Each linear axis of our soldering robot finds its zero when something on the carriage blocks a slotted optical sensor. Design that something.

Datum: the carriage's underside, and the middle plane of the sensor's slot, which runs parallel to the travel. The slot is 5 wide. It opens towards the carriage, with its mouth 15 below the underside and its floor 24 below. The carriage has two M3 threads from its underside, in line across the travel, 10 and 17 from the slot's middle plane. The part passes the sensor at up to 500 mm/s and must never touch it. No load but its own weight. Four per robot, so 1,200 a year.

An angle does this with one bend: one leg lies against the carriage, the other hangs into the slot. Steel sheet of 1.5 mm is opaque and stiff enough at this size, and is laser-cut, bent, tumbled and zinc plated.

The hanging leg is 22 long. It enters the slot by 7 mm and stays 2 mm above the floor. Its thickness is centred on the slot's middle plane, leaving 1.75 mm on each side. The 3.4 mm holes let an M3 screw shift by only 0.2 mm, so the leg can't reach the sensor however it is fitted.

Two screws, 10 and 17 mm from that plane, keep the flag from turning. Both legs are 10 wide.

CAD program (CadQuery, mm):

```python
"""Home flag."""

import cadquery as cq

SHEET = 1.5
BEND = 1.5
CLEAR = {3: 3.4, 4: 4.5, 5: 5.5, 6: 6.6, 8: 9}

FLAG_HOLES = [(0, 10), (0, 17)]
FOLD = SHEET + BEND

flag = (
    cq.Workplane("YZ")
    .moveTo(21.5, 0)
    .lineTo(FOLD - SHEET / 2, 0)
    .tangentArcPoint((-SHEET / 2, -FOLD), relative=False)
    .lineTo(-SHEET / 2, -22)
    .lineTo(SHEET / 2, -22)
    .lineTo(SHEET / 2, -FOLD)
    .tangentArcPoint((FOLD - SHEET / 2, -SHEET), relative=False)
    .lineTo(21.5, -SHEET)
    .close()
    .extrude(10 / 2, both=True)
)
flag = (
    flag.faces(">Z")
    .workplane(origin=(0, 0, 0))
    .pushPoints(FLAG_HOLES)
    .hole(CLEAR[3], SHEET)
)

result = flag
```
